This is the upper link of a robot's limb, between a hip pin and a knee pin 420 mm apart, both 10 mm thick, horizontal and running in 12 mm bushes that are pressed into this part. Each pin is held by two plates 28.4 mm apart, which also enclose a 1.1 mm bush flange and a 1.5 mm washer, and at each end a flat face of the neighbouring member stands 19.3 mm from the pin while the link turns past it. Measured from the hip pin, a cylinder bracket below is held by M5 screws at 352 and 370 mm and one above at 316 and 334 mm; the hip drive can stall at 56 N m, and three are needed a year.

Between the plates, 28.4 mm less the flange and washer leaves 25.8 mm. A standard 25.4 mm square tube fits with 0.4 mm of end play. In 6063-T6 with a 1.6 mm wall, even the full 56 N m on a section drilled for a bracket screw gives 56,000 / 870 = 64 MPa.

The tube runs 13 mm past each pin. Its corners then turn on an 18.2 mm radius and clear the neighbour's face by 1.1 mm, with 7 mm of wall left beyond the bush hole.

Bush seats are reamed to 12 mm through both side walls. Each bracket screw enters from the side opposite its bracket. There the wall is reamed to 8 mm for a sleeve that keeps the screw from crushing the tube, and the far wall has a 5.5 mm hole. The tube is sawn, then drilled and reamed in a jig, which holds the pin spacing.

The model, in OpenSCAD:

```openscad
// Thigh.

$fn = 96;
eps = 0.01;

TUBE = 25.4;  // 1 x 1/16 inch tube, its ends deburred and left open
WALL = 1.6;
HALF = TUBE / 2;
M5_CLEAR = 5.5;
SLEEVE_SEAT = 8;
LEAD_IN = 0.4;
DEBURR = 0.15;
BUSH_SEAT = 12;
THIGH_L = 420;
THIGH_END = 13;
CLEVIS_SCREW = 18;
LIFT_EYE_X = 352;
KNEE_ANCHOR = 86;  // from the knee pin, up the thigh

// A hole from its mouth at the origin, down along -z.
module hole(d, depth) {
    translate([0, 0, -depth])
        cylinder(d = d, h = depth + eps);
}

// A hole with a 45 degree lead-in at its mouth.
module reamed_hole(d, depth, lead = LEAD_IN) {
    hole(d, depth);
    translate([0, 0, -lead])
        cylinder(r1 = d / 2, r2 = d / 2 + lead + eps, h = lead + eps);
}

// Through both walls of a tube. The near wall is reamed for a sleeve, which stands on the far wall.
module bolt_hole() {
    hole(M5_CLEAR, TUBE + 1);
    reamed_hole(SLEEVE_SEAT, WALL + 1, lead = DEBURR);
}

module bush_hole() {
    reamed_hole(BUSH_SEAT, TUBE + 1);
}

module tube(start, end) {
    translate([start, 0, 0])
        rotate([90, 0, 90])
            linear_extrude(end - start)
                difference() {
                    square(TUBE, center = true);
                    square(TUBE - 2 * WALL, center = true);
                }
}

difference() {
    tube(-THIGH_END, THIGH_L + THIGH_END);

    // pivots
    for (x = [0, THIGH_L])
        translate([x, HALF, 0])
            rotate([-90, 0, 0])
                bush_hole();

    for (x = [0, CLEVIS_SCREW]) {
        // lift
        translate([LIFT_EYE_X + x, 0, HALF])
            bolt_hole();

        // knee
        translate([THIGH_L - KNEE_ANCHOR - x, 0, -HALF])
            rotate([180, 0, 0])
                bolt_hole();
    }
}
```
